In a breaker's closing toggle, one link joins the knee to a crank on the main shaft, on 8 mm pins 36.8 mm apart, between pairs of plates that stand 8.4 mm apart at both ends. With the knee pin as datum and u toward the crank, it also holds a hardened 4 mm dowel, 16 mm long, at u 7.5 and 4.5 mm above the line of the pins, which seats on the knee's side plates when the toggle is closed. Closed, the crank pin carries 1.83 kN (an estimated 43 N·m at 23.5 mm), along a line that passes 6.2 mm under the knee pin. With the breaker open and its spring released, the striker that drives the knee lies 9 mm below it and rises at 5° toward the crank, solid for 12 mm and slotted 11 mm wide beyond; greased, 10,000 operations; 3,000 links are made a year.

The closed toggle rests on the dowel, so this link is bent as well as pressed. It is cut by laser from 8 mm C45 plate, its holes are reamed, and it is zinc plated. The full 8 mm fills the forks with 0.2 of play on each side. It gives the crank pin 1830 N / (8 × 8 mm²) = 29 MPa.

The ends have a radius of 8, and the upper edge runs straight between them. The lower edge is hollowed by two arcs of radius 10, to about 5.2 mm from the line of the pins. With a straight edge 8 mm down, the link would just touch the end of the striker's solid part; the hollow leaves 2.7 mm.

Where the hollow is deepest, the link is still 13.2 mm deep. The load passes 5.3 mm off that section's middle, so the stress is 1830/106 + 1830 × 5.3/232 = 59 MPa.

The dowel's hole is reamed to N7, 3.984 to 3.996 mm, for a light press fit on the m6 dowel; the model draws it at 3.98 mm.

The model, in CadQuery:

```python
"""Drive link."""

import math
import cadquery as cq

LIGHT_PRESS = 0.02  # drawn off the dowel's 4 mm; the hole itself is reamed to N7


def polar(r, angle, centre=(0, 0)):
    return centre[0] + r * math.cos(math.radians(angle)), centre[1] + r * math.sin(math.radians(angle))


def heading(a, b):
    return math.degrees(math.atan2(b[1] - a[1], b[0] - a[0]))


LINK_T = 8
LINK_PIN = 8
DRIVE_LINK = 36.8
KNUCKLE = (7.5, 4.5)


def belt(*nodes):
    """The outline that runs anticlockwise round (centre, radius) nodes; a negative radius is a hollow."""
    normals = [heading(a, b) - math.degrees(math.acos((ra - rb) / math.dist(a, b))) for (a, ra), (b, rb) in zip(nodes, nodes[1:] + nodes[:1])]
    outline = cq.Workplane("XY")
    for k, (centre, r) in enumerate(nodes):
        sweep = (normals[k] - normals[k - 1]) % 360 - (360 if r < 0 else 0)
        start, middle, end = [polar(r, normals[k - 1] + sweep * f, centre) for f in (0, 0.5, 1)]
        outline = outline.lineTo(*start) if k else outline.moveTo(*start)
        outline = outline.threePointArc(middle, end)
    return outline.close()


result = (
    belt(((0, 0), 8), ((14, -15.2), -10), ((25, -15.7), -10), ((DRIVE_LINK, 0), 8))  # hollowed over the striker
    .pushPoints([(0, 0), (DRIVE_LINK, 0)])
    .circle(LINK_PIN / 2)
    .pushPoints([KNUCKLE])
    .circle((4 - LIGHT_PRESS) / 2)
    .extrude(LINK_T)
)
```
